One bearing carries the filter wheel of a gel imaging cabinet. It stands in a steel deck 1.5 mm thick, and the wheel's stainless axle, 7.96 mm in diameter, runs upright in it.

Take the deck's upper face as zero. A pulley on the axle, with a 20 mm hub, rests on the bearing at +5 mm and brings the wheel's weight down on it. A clip on the axle has its upper face at −10.2 mm and keeps the axle from lifting out.

The belt runs 11.5 mm above the pulley's lower face. The stepper's 0.26 N m on a 6.37 mm pulley radius can pull it with 41 N. A sensor stands 2.5 mm below the wheel, 79 mm from the axis, and must never be touched.

The wheel makes part of a turn at each filter change, at 15–35 °C. We fit 300 a year.

Phosphor bronze runs well against a stainless axle at these slow part-turns, so no ball bearing is needed. The part is turned from 18 mm bar, whose full diameter stays as the flange.

The flange stands 5 mm above the deck, and its top is the thrust face for the pulley. Below, an M12 × 1 thread passes through the deck and takes a thin nut, which clamps the deck against the flange. It ends at −10 mm and leaves the clip 0.2 mm of play.

That makes the 8 mm bore 15 mm long. With 0.04 mm of play, the wheel can tilt by 0.04/15 × 79 = 0.2 mm at the sensor, against a gap of 2.5. The belt pulls 19 mm from the bore's middle, so pressure peaks at 41/(8 × 15) × (1 + 6 × 19/15) = 3 MPa, which is little for bronze.

A relief 1.2 mm wide under the flange lets the thread run out. It lies within the deck's thickness and leaves 1.25 mm of wall.

CAD program (build123d, mm):

```python
"""Wheel bearing."""

from build123d import *

AXLE_D = 8
HUB_T = 5
BEARING_D = 18
BEARING_THREAD = 12
BEARING_L = 10
CHAMFER = 0.5
RELIEF = 1.2
UP, DOWN = (Align.CENTER, Align.CENTER, Align.MIN), (Align.CENTER, Align.CENTER, Align.MAX)


def groove(d, low, high):
    with BuildPart() as ring:
        with BuildSketch(Plane.XY.offset(low)):
            Circle(d)
            Circle(d / 2, mode=Mode.SUBTRACT)
        extrude(amount=high - low)
    return ring.part


with BuildPart() as bearing:
    Cylinder(BEARING_D / 2, HUB_T, align=UP)
    Cylinder(BEARING_THREAD / 2, BEARING_L, align=DOWN)
    chamfer(bearing.edges().sort_by(Axis.Z)[0], CHAMFER)
    add(groove(BEARING_THREAD - 1.5, -RELIEF, 0), mode=Mode.SUBTRACT)
    Hole(AXLE_D / 2)

result = bearing.part
```
